The low end of a sloping fruit belt stands on two legs. You are designing that leg, 30 a year.

All heights are from the floor. A 10 mm foot plate lies under the leg. At the top it is welded to the outside of the belt's side frame, whose lower edge is at 1,189 on the leg's centre line and slopes 10.5°. A sliding bearing plate works on the same face: 30 mm from the centre line, toward the belt's high end, it occupies everything above 1,250. A 3 mm cap, welded on, closes the leg's top.

A 60 x 60 tie joins the leg at 300. A diagonal brace is bolted on at 1,060 by an M10 bolt that runs right through the leg, inside a welded spacer tube of 16 mm outside diameter. The load is about 3 kN downward.

Strength hardly matters here: even at the bolt hole, 3 kN on about 560 mm² is 5 MPa. The side frame loads the leg's face, 30 mm off its axis. If the leg alone takes that 90 N·m, bending adds 10 MPa on a section modulus of about 9,100 mm³ at the hole. That makes 15 MPa, where S235 yields at 235. The joints choose the section. A 60 x 60 x 3 tube in S235 matches the tie's width, so the two weld face to face, and it is easily wide enough for the spacer tube.

The leg is sawn square to 1,222 mm and ends at 1,232 above the floor. That laps the side frame by 43 mm on the centre line for the weld, and the 3 mm cap on top stays 15 mm under the bearing plate's zone. A square end needs no angled cut, because the frame's slope is taken up along the lap.

One 16.25 mm hole runs through both side walls, 1,050 mm from the foot. The spacer tube is welded into it, and the brace's bolt clamps on that tube and not on the 3 mm walls.

The model, in FreeCAD:

```python
"""Tail leg, lying along x: x = 0 is its lower end, on the foot plate, 10 mm above the floor."""

import FreeCAD as App
import Part
from FreeCAD import Vector

Y = Vector(0, 1, 0)
TIE = (60, 60, 3)
LINER = {10: (16, 2.5), 16: (24, 3.5)}  # by bolt: tubes welded in where it would crush a hollow section
SMALL_FOOT_T = 10
BELT_LEG_TOP = (1232, 1720)
LOW_TIE_Z = 300
BRACE_ENDS = ((-930, 1060), (-1500, LOW_TIE_Z))


def rounded_bar(width, height, radius, length):
    """A bar along x, centred on the axis, with its long edges rounded."""
    bar = Part.makeBox(length, width, height, Vector(0, -width / 2, -height / 2))
    long_edges = [e for e in bar.Edges if e.BoundBox.XLength > length / 2]
    return bar.makeFillet(radius, long_edges)


def hollow(section, length):
    """A cold-formed hollow section, with corners of two walls' radius."""
    width, height, wall = section
    outside = rounded_bar(width, height, 2 * wall, length)
    inside = rounded_bar(width - 2 * wall, height - 2 * wall, wall, length)
    return outside.cut(inside)


def sawn(section, length, across=()):
    """Tube along x, its ends cut square. Holes are (x, offset, diameter): through both sides."""
    width = section[0]
    tube = hollow(section, length)
    for x, offset, diameter in across:
        tube = tube.cut(Part.makeCylinder(diameter / 2, 2 * width, Vector(x, -width, offset), Y))
    return tube


def liner_hole(bolt):
    return LINER[bolt][0] + 0.25


def make_tail_leg():
    return sawn(TIE, BELT_LEG_TOP[0] - SMALL_FOOT_T, across=[(BRACE_ENDS[0][1] - SMALL_FOOT_T, 0, liner_hole(10))])


result = make_tail_leg()
Part.show(result)
```
